A small toggle latch sits on the outside of a drone's plastic body and pulls up the slope with as much as 90 N. The skin there is only 1.1 mm thick, and its inside is a sphere of 199.9 mm radius. Two 2.5 mm rivets come through it in line with the pull, 10.5 mm apart. This part lies inside and keeps them from working loose in the skin. Taking the midpoint between the rivets as datum, there is free room for 16 mm up the slope, and more than that down it and to the sides. We need 300 a year.

The rivets alone would bear on 1.1 mm of soft skin, so I bond a plate behind them. It measures 24 x 12 mm with 2 mm corners: 90 N over 288 mm² is 0.3 MPa of shear in the adhesive.

The outer face is domed to 199.8 mm radius, which leaves a 0.1 mm bond line. The inner face is flat, so both rivet heads form squarely. That makes the plate about 2.3 mm thick in the middle and thinner toward the ends. It is set 2 mm up the slope from the rivets' midpoint and ends 14 mm up, inside the room given. The holes are 2.7 mm.

PA12, sintered, gives the domed face without a tool, which suits a few hundred a year, and it doesn't crack when the rivets are closed.

The part in OpenSCAD (millimetres):

```openscad
// Latch backing.

$fn = 96;

GLUE = 0.1;  // bond line between plate and skin
WALL = 1.1;  // of the vacuum-formed skin
CROWN_R = 201;  // one sphere runs over the lid and the body's rim
LATCH_HOLES = [-6.5, -17];  // from the lever's pivot
LATCH_RIVET = 2.5;
LATCH_BACKING = [24, 12];  // spreads the rivets' load inside
LATCH_BACKING_T = 2.4;
LATCH_BACKING_UP = 2;
BACKING_R = 2;
RIVET_PLAY = 0.1;
LATCH_MIDDLE = -(LATCH_HOLES[0] + LATCH_HOLES[1]) / 2;
CROWN_BELOW = -CROWN_R;  // the crown's centre, seen from a place on it
depth = WALL + LATCH_BACKING_T;
eps = 0.1;

module rounded_rectangle(size, r) {
    offset(r = r)
        square([size[0] - 2 * r, size[1] - 2 * r], center = true);
}

// cap of the sphere under the skin, wide enough to cover the plate
module crown(r, reach, steps = 24) {
    angle = asin(reach / r);
    rotate_extrude()
        polygon(concat(
            [[0, -depth - eps], [reach, -depth - eps]],
            [for (i = [steps:-1:0])
                let (a = angle * i / steps)
                [r * sin(a), CROWN_BELOW + r * cos(a)]]
        ));
}

module plate() {
    difference() {
        intersection() {
            translate([LATCH_BACKING_UP, 0, -depth])
                linear_extrude(depth)
                    rounded_rectangle(LATCH_BACKING, BACKING_R);
            crown(CROWN_R - WALL - GLUE, LATCH_BACKING[0] / 2 + LATCH_BACKING_UP + 2);
        }
        for (x = LATCH_HOLES)
            translate([x + LATCH_MIDDLE, 0, -2 * depth])
                cylinder(h = 2 * depth, d = LATCH_RIVET + 2 * RIVET_PLAY);
    }
}

plate();
```
